- Moving plate of a spring-applied brake: springs push it onto a friction disc, and a magnet pulls it back.
- Front face on the disc: z = 0. The lining spans 70 to 92 mm diameter.
- A 44 mm hub reaches z = 0.4, and a 23 mm shaft ring extends behind it to z = 1.6, and the 18 mm shaft end to z = 4.4. Wear moves the plate 1.5 mm toward the hub.
- Behind: the pole face, 0.3 mm away. The inner pole reaches 32 mm radius and has six 12.5 mm spring pockets at 23 mm radius; the coil groove lies outside it.
- Six 12 mm springs, 175 N each.
- Three 10 mm posts at 52.5 mm radius, at 50, 170 and 290 degrees from x, guide it and take 15 N m.
- Two release cams, at 10 and 190 degrees, lift its rim outside 50 mm radius, 550 N each.
- Pot: 118 mm bore. Thickness up to 9 mm.
- 3,000 a year.

The plate carries flux as well as force, so it is soft S235, laser-cut and ground on both faces to 7.6 mm.

Flux sets that thickness. Where it crosses the coil's inner edge the section is 2π × 32 × 7.6 = 1,530 mm². The inner pole opposite, less its spring pockets and the area facing this plate's bore, is about 1,680 mm². A much thinner plate would choke the magnet.

The 32 mm bore clears the shaft's end and the ring on it, yet leaves steel under the springs, which reach in to 17 mm radius. A recess 48 mm wide and 3.5 mm deep clears the hub by 3.1 mm when new and 1.6 mm after full wear. It lies well inside the lining.

The outside is 116.5 mm, so the rim moves freely in the pot and still reaches over the cams. Three notches 10.3 mm wide, open to the rim, slide on the posts.

The part in CadQuery (millimetres):

```python
"""Armature."""

from math import hypot

import cadquery as cq

RING_EDGE = 0.5
POT_D = 118
BRAKE_PLATE_T = 7.6
ARMATURE_BORE = 32
HUB_RECESS_D, HUB_RECESS_DEPTH = 48, 3.5  # the armature stands 3.1 clear of the hub
SLEEVE_D = 10
SLEEVE_R = 52.5
SLEEVE_ANGLES = (50, 170, 290)


def brake_plate(outside, bore, angles, notch):
    notches = (
        cq.Workplane("XY")
        .polarArray(SLEEVE_R + 5, angles[0], 360, len(angles))
        .slot2D(10 + notch, notch)
        .extrude(BRAKE_PLATE_T)
    )
    return (
        cq.Workplane("XY")
        .circle(outside / 2)
        .circle(bore / 2)
        .extrude(BRAKE_PLATE_T)
        .cut(notches)
        .edges("|Z")
        .filter(lambda e: hypot(e.Center().x, e.Center().y) > outside / 2 - 0.01 and abs(e.Center().y) > 1)
        .fillet(0.8)
    )


hub_recess = cq.Workplane("XY").circle(HUB_RECESS_D / 2).extrude(HUB_RECESS_DEPTH)

plate = (
    brake_plate(POT_D - 1.5, ARMATURE_BORE, SLEEVE_ANGLES, SLEEVE_D + 0.3)
    .cut(hub_recess)
    .faces("<Z")
    .edges("%CIRCLE")
    .filter(lambda e: abs(e.radius() - HUB_RECESS_D / 2) < 0.01)
    .chamfer(RING_EDGE)
)

result = plate
```
